This is the carriage's main plate on a linear stage. It runs under a fixed dust cover and carries a table above it, reaching round the cover's edges. Datum: carriage centre, heights from granite.

Guide blocks: x ±205, y ±105, tops at 70, M6 on 35 mm squares, 6.5 deep. Table: underside at 105, M5 screws at x ±272, y ±47 and ±142. Cover: 505 wide, from 89.8 to 102. Base lips: top at 69.3. Close the gaps to lip and cover within 0.8.

Each side's 25 mm sealing band, mid-height 79.5, loops round 24 mm rollers at x ±259, y ±130 and x ±264, y ±103. A coil unit hangs at x = 100, with M6 threads at y ±40, ±90, ±140. Four leads, up to 6 mm thick, rise to the +x edge within y ±17.

Loads: 2,000 N down, 2,830 N along y. Keep it light. Dusty air; 60 a year.

Two gaps fix the plate's thickness. Its underside rests on the blocks at 70, 0.7 mm above the lips, and its top at 89 runs 0.8 mm below the cover. That leaves 19 mm.

Ears start at x = 255, 2.5 mm outside the cover, and rise to the table at 105. The rollers stand in rooms open from below, so each ear joins the plate only over its middle 180 mm. Even on the side weakened by the lead duct, 1,000 N at a 26 mm lever gives about 3 MPa there.

Sunk screw heads stay below the cover. Dowels locate one rail's blocks, the coil unit and the table; the last two sets carry the thrust. The leads come up through a window into a duct with its floor at 75.

The part is milled from 6061 for low mass. It is stress-relieved after roughing, because so much metal comes out, and then the block seats and ears are finished.

The model, in CadQuery:

```python
"""Saddle. Runs under the cover; its ears rise inside the bands' loops and carry the table."""

from math import cos, radians, sin
import cadquery as cq


def quad(*points):
    """Each point in all four quadrants."""
    return sorted({(i * x, j * y) for x, y in points for i in (-1, 1) for j in (-1, 1)})


def row(n, pitch):
    """n places about zero."""
    return [(k - (n - 1) / 2) * pitch for k in range(n)]


PITCH = {3: 0.5, 4: 0.7, 5: 0.8, 6: 1, 8: 1.25}
CLEAR = {3: 3.4, 4: 4.5, 5: 5.5, 6: 6.6}
CBORE = {3: (6.5, 3.5), 4: (8, 5), 5: (10, 7), 6: (11, 6)}
EAR_TAP = 10
M4_TAP = 10
SIDE_TAP = 8
BOARD_TAP = 8
PANEL_TAP = 7
DOWEL_D, DOWEL_L, DOWEL_PILOT, DOWEL_TIGHT, DOWEL_FIT, DOWEL_SLOT = 8, 20, 7.8, 7.98, 8.03, 11
DOWEL_DEPTH = DOWEL_L / 2
WIDTH = 560
HEIGHT = 120
EDGE = WIDTH / 2
DECK_Z = 34
RAIL_X = 205
BLOCK_W = 48
BLOCK_H = 36
BLOCK_GRID = 35
BLOCK_Y, BLOCK_CBORE = 105, 9  # the grease nipples stand 10 beyond the saddle
BLOCKS = quad((RAIL_X, BLOCK_Y))
BLOCK_DOWELS = [((BLOCK_W + DOWEL_D) / 2 - RAIL_X, y) for y in row(2, 2 * BLOCK_Y)]  # the master rail's blocks lie against them
BLOCK_SCREWS = [(x + i, y + j) for x, y in BLOCKS for i, j in quad((BLOCK_GRID / 2, BLOCK_GRID / 2))]
TABLE_L = 306
TABLE_T = 15
TABLE_CORNER = 5
TABLE_Z = HEIGHT - TABLE_T
TABLE_SCREWS = quad((272, 47), (272, 142))
TABLE_DOWELS = [(x, 70) for x in row(2, 530)]
SADDLE_Z, SADDLE_TOP = DECK_Z + BLOCK_H, 89
EAR_X, SIDE_Z, SIDE_T = 255, 96, 2.28
SIDE_X = EDGE - SIDE_T
SIDE_YS, SIDE_SCREW_Z = row(2, 284), 86
ACCESSORY_YS, ACCESSORY_Z = (-136, -120, 120, 136), 100.5
ROOM_X, ROOM_Y, ROOM_R, WELL_D, ROOF_Z, NECK_X = 246, 90, 8, 27, 93, 275.3  # roller rooms
LEAD_IN = 1  # chamfer that meets a sagging cover
BAND_X = 247
BAND_T = 0.5
BAND_OUT, BAND_TURN = 276.5, 75  # loop round the ear
ROLLER_D = 24
WRAP_R = (ROLLER_D + BAND_T) / 2
RAMP = (BAND_OUT - BAND_X - 2 * WRAP_R * (1 - cos(radians(BAND_TURN)))) / sin(radians(BAND_TURN))
LAY_Y = 130
LAY_ROLLER = (BAND_X + ROLLER_D / 2, LAY_Y)
LIFT_ROLLER = (BAND_OUT - BAND_T - ROLLER_D / 2, LAY_Y - 2 * WRAP_R * sin(radians(BAND_TURN)) - RAMP * cos(radians(BAND_TURN)))
ROLLERS = quad(LAY_ROLLER, LIFT_ROLLER)
BAR_X = 80
BAR_SCREWS = [(BAR_X + 20, y) for y in (-140, -90, -40, 40, 90, 140)]
BAR_DOWELS = [(BAR_X + 20, y) for y in row(2, 230)]
SCALE_X = 150
READER_W = 14
READER_Y = -135
BRACKET_X = SCALE_X + READER_W / 2
BRACKET_T = 12
BRACKET_YS = row(2, 20)
BRACKET_SCREWS = [(BRACKET_X + BRACKET_T / 2, READER_Y + y) for y in BRACKET_YS]
LEAD_D = 6  # the thickest
LEADS = dict(zip(("encoder", "motor", "air", "hall"), zip(row(4, 9), (4.25, LEAD_D, LEAD_D, 3.3))))  # y, diameter
WINDOW_X, WINDOW_L, WINDOW_W = 146, 60, 90
DUCT_END, DUCT_W, DUCT_Z, DUCT_R = 273, 38, 75, 6
EXIT_W, EXIT_H = 6.5, 8
COMB_X = 185
COMB_W = 12
COMB_L = 56
COMB_R = 3
COMB_YS = row(2, 46)
COMB_PLAY = 0.3
HOOD_X = 225
COMB_SCREWS = [(x, y) for x in (COMB_X, HOOD_X) for y in COMB_YS]
GROMMET_YS = row(2, 60)
CLIP_X = 148
CLIP_REACH = 9
CLIPS = {"encoder": (4, [-58]), "hall": (3.2, [125, 58])}  # bore, places along y
CLIP_SCREWS = [(CLIP_X - CLIP_REACH, y) for bore, ys in CLIPS.values() for y in ys]
TOW_PINS = [(y, ACCESSORY_Z) for y in (80, 95)]
PIN_DEPTH = 4.5
PIN_TIGHT = 2.98


def core(m):
    """Tap drill."""
    return round(m - PITCH[m] + 0.01, 1)


def drilled(m, depth):
    """Depth of the tap drill under a blind thread."""
    return depth + 3 * PITCH[m]


def tapped(places, m, depth, way=-1):
    """Blind threads at the places, along (1) or against (-1) the workplane's normal."""
    thread = places.circle(m / 2).extrude(way * depth)
    return thread.union(places.circle(core(m) / 2).extrude(way * drilled(m, depth)))


def reamed(places, d, way=-1):
    """Blind dowel holes at the places, along (1) or against (-1) the workplane's normal."""
    seat = places.circle(d / 2).extrude(way * DOWEL_DEPTH)
    return seat.union(places.circle(DOWEL_PILOT / 2).extrude(way * (DOWEL_DEPTH + 1)))


def level(z):
    """Horizontal workplane at height z."""
    return cq.Workplane("XY", origin=(0, 0, z))


def side(x):
    """Upright workplane at x, with y and z as its axes."""
    return cq.Workplane("YZ", origin=(x, 0, 0))


def pocket(places, length, width, r, height=HEIGHT):
    """Blocks with rounded corners, to be cut away."""
    return places.rect(length, width).extrude(height).edges("|Z").fillet(r)


saddle = (
    level(SADDLE_Z)
    .box(WIDTH, TABLE_L, TABLE_Z - SADDLE_Z, centered=(True, True, False))
    .edges("|Z")
    .chamfer(TABLE_CORNER)
)
saddle = saddle.cut(level(SADDLE_TOP).rect(2 * EAR_X, TABLE_L).extrude(HEIGHT))

# the band's way, open below and outside the seal
room_h = ROOF_Z - SADDLE_Z
rooms = level(SADDLE_Z).pushPoints(quad((ROOM_X + 25, (ROOM_Y + LAY_Y) / 2)))
saddle = (
    saddle.cut(pocket(rooms, 50, LAY_Y - ROOM_Y, ROOM_R, room_h))
    .cut(level(SADDLE_Z).pushPoints(quad(LAY_ROLLER)).circle(WELL_D / 2).extrude(room_h))
    .cut(level(SADDLE_Z).pushPoints(quad(((ROOM_X + EAR_X) / 2, LAY_Y))).rect(EAR_X - ROOM_X, 50).extrude(room_h))
    .cut(level(SADDLE_Z).rarray(WIDTH, 1, 2, 1).rect(2 * (EDGE - NECK_X), 2 * ROOM_Y).extrude(room_h))
)
saddle = saddle.cut(level(SIDE_Z).rarray(WIDTH, 1, 2, 1).rect(2 * SIDE_T, TABLE_L).extrude(-HEIGHT))
saddle = (
    saddle.edges("|X")
    .filter(lambda e: abs(e.Center().z - SADDLE_TOP) < 0.01)
    .sort(lambda e: e.Length())[-2:]
    .chamfer(LEAD_IN)
)

# duct for the leads
duct = level(DUCT_Z).pushPoints([((WINDOW_X + DUCT_END) / 2, 0)])
combs = level(DUCT_Z).pushPoints([(COMB_X, 0), (HOOD_X, 0)])
window = level(0).pushPoints([(WINDOW_X, 0)])
exits = level(TABLE_Z - EXIT_H).pushPoints([(DUCT_END - DUCT_R, y) for y, d in LEADS.values()])
saddle = (
    saddle.cut(pocket(duct, DUCT_END - WINDOW_X, DUCT_W, DUCT_R))
    .cut(pocket(combs, COMB_W + 2 * COMB_PLAY, COMB_L + 2 * COMB_PLAY, COMB_R))
    .cut(pocket(window, WINDOW_L, WINDOW_W, DUCT_R))
    .cut(exits.box(20, EXIT_W, EXIT_H, centered=(False, True, False)))
)

# cap screws' seats
saddle = (
    saddle.copyWorkplane(level(SADDLE_TOP))
    .pushPoints(BLOCK_SCREWS)
    .cboreHole(CLEAR[6], CBORE[6][0], BLOCK_CBORE)
    .pushPoints(BAR_SCREWS)
    .cboreHole(CLEAR[6], *CBORE[6])
    .pushPoints(BRACKET_SCREWS)
    .cboreHole(CLEAR[4], *CBORE[4])
)

# dowels
saddle = (
    saddle.cut(reamed(level(SADDLE_Z).pushPoints(BAR_DOWELS[:1]), DOWEL_FIT, 1))
    .cut(level(SADDLE_Z).pushPoints(BAR_DOWELS[1:]).slot2D(DOWEL_SLOT, DOWEL_FIT, 90).extrude(DOWEL_DEPTH))
    .cut(reamed(level(SADDLE_Z).pushPoints(BLOCK_DOWELS), DOWEL_TIGHT, 1))
    .cut(reamed(level(TABLE_Z).pushPoints(TABLE_DOWELS), DOWEL_TIGHT))
)

saddle = saddle.copyWorkplane(level(DUCT_Z)).pushPoints(COMB_SCREWS).hole(3)
saddle = saddle.cut(tapped(level(SADDLE_Z).pushPoints(CLIP_SCREWS), 3, BOARD_TAP, 1))
saddle = saddle.copyWorkplane(level(TABLE_Z)).pushPoints(ROLLERS).hole(4, TABLE_Z - ROOF_Z)
saddle = saddle.cut(tapped(level(TABLE_Z).pushPoints(TABLE_SCREWS), 5, EAR_TAP))

for s in (-1, 1):
    accessories = side(s * EDGE).pushPoints([(y, ACCESSORY_Z) for y in ACCESSORY_YS])
    panels = side(s * SIDE_X).pushPoints([(y, SIDE_SCREW_Z) for y in SIDE_YS])
    saddle = saddle.cut(tapped(accessories, 4, SIDE_TAP, -s)).cut(tapped(panels, 3, PANEL_TAP, -s))
saddle = saddle.cut(tapped(side(EDGE).pushPoints([(y, ACCESSORY_Z) for y in GROMMET_YS]), 4, M4_TAP))
saddle = saddle.cut(side(EDGE).pushPoints(TOW_PINS).circle(PIN_TIGHT / 2).extrude(-PIN_DEPTH))

result = saddle
```
